- Joins an electric motor to the head of a vertical pump and keeps their shafts in line, since a rigid coupling clamps both.
- Heights in mm from the pump head's top face; x and y from the shaft.
- Pump head: flange 230 across, bore 122, four M10 threads at x ±77, y ±27. Two legs carry the flange, one at each end of x; they reach to y ±47.
- Motor: IEC 60072 flange, 300 across, seated at 17. Spigot 230 × 4; four M12 screws come down on a 265 circle, at 45° to x.
- The 38 mm motor shaft passes through the middle.
- Load: a motor of about 60 kg and 1,550 N of impeller thrust, together 2.1 kN downward; 70 N m at starting.
- Damp room, hosed down.
- 6,000 wanted yearly.

The motor's screws sit at radius 132.5 mm, outside the pump head's 115 mm rim, so the two flanges cannot be bolted to each other. A flat ring bridges them.

I cast it in grey iron, which needs no core for this shape, and turn it. Bare iron would rust in a hosed room, so the ring is painted, all but its fits, seats and threads, which are greased. Alignment rests on two fits: a 121.92 mm pilot, 6 mm deep, in the head's bore, and a 230 mm recess for the motor's spigot. The recess is 4.5 mm deep, so the motor seats on its flange and not on the spigot's end.

The M10 screws go in first, from above. They must have low heads, 6 mm high (DIN 7984): sunk 6.2 mm, these stay below the recess floor. An ordinary socket head, 10 mm high, would stand 3.8 mm proud and could keep the motor off its seat. The M12 threads run through the full 17 mm.

Strength is no issue. The head's two legs reach to y ±47, and the motor's screws sit at y ±94, two on each side. If the ring alone carried them, 1,050 N × 47 mm = 49,350 N mm would bend a section 231 mm wide and at least 12.5 mm thick, which gives 49,350 × 6/(231 × 12.5²) = 8 MPa.

The part in FreeCAD (millimetres):

```python
"""Motor adapter."""

import math

import FreeCAD as App
import Part
from FreeCAD import Vector

STOOL_EDGE = 0.8
STOOL_BORE = 122
ADAPTER_T, ADAPTER_BORE = 17, 108
ADAPTER_SCREWS = (154, 54)
ADAPTER_SINK, ADAPTER_SINK_D = 6.2, 18  # the screws' heads lie under the floor of the spigot's recess
PILOT_D, PILOT_H = STOOL_BORE - 0.08, 6
MOTOR_FLANGE_D = 300
MOTOR_PCD = 265
SPIGOT_D, SPIGOT_H = 230, 4
ADAPTER_FLOOR = ADAPTER_T - SPIGOT_H - 0.5
CLEARANCE = {5: 5.5, 6: 6.6, 8: 9, 10: 11}


def outline(*corners):
    """A closed outline through corners (u, v)."""
    points = [Vector(u, 0, v) for u, v in corners]
    return Part.Face(Part.makePolygon(points + points[:1]))


ADAPTER_PLACES = [(x * ADAPTER_SCREWS[0] / 2, y * ADAPTER_SCREWS[1] / 2) for x in (-1, 1) for y in (-1, 1)]
MOTOR_PLACES = [(MOTOR_PCD / 2 * math.cos(math.radians(a)), MOTOR_PCD / 2 * math.sin(math.radians(a))) for a in (45, 135, 225, 315)]
ADAPTER_UNDERSIDE = [(PILOT_D / 2 - STOOL_EDGE, -PILOT_H), (PILOT_D / 2, STOOL_EDGE - PILOT_H), (PILOT_D / 2, 0), (MOTOR_FLANGE_D / 2 - 2, 0), (MOTOR_FLANGE_D / 2, 2)]
ADAPTER_RIM = [(MOTOR_FLANGE_D / 2 - 1, ADAPTER_T), (MOTOR_FLANGE_D / 2, ADAPTER_T - 1)]
ADAPTER_RECESS = [(SPIGOT_D / 2 + 0.5, ADAPTER_T), (SPIGOT_D / 2, ADAPTER_T - 0.5), (SPIGOT_D / 2, ADAPTER_FLOOR), (ADAPTER_BORE / 2, ADAPTER_FLOOR)]

profile = outline((ADAPTER_BORE / 2, -PILOT_H), *ADAPTER_UNDERSIDE, *ADAPTER_RIM[::-1], *ADAPTER_RECESS)
adapter = profile.revolve(Vector(0, 0, 0), Vector(0, 0, 1), 360)

holes = []
for x, y in ADAPTER_PLACES:
    holes.append(Part.makeCylinder(CLEARANCE[10] / 2, ADAPTER_T + 1, Vector(x, y, -1)))
    holes.append(Part.makeCylinder(ADAPTER_SINK_D / 2, ADAPTER_SINK + 1, Vector(x, y, ADAPTER_FLOOR - ADAPTER_SINK)))
for x, y in MOTOR_PLACES:
    holes.append(Part.makeCylinder(12 / 2, ADAPTER_T + 2, Vector(x, y, -1)))

result = adapter.cut(holes)
Part.show(result)
```
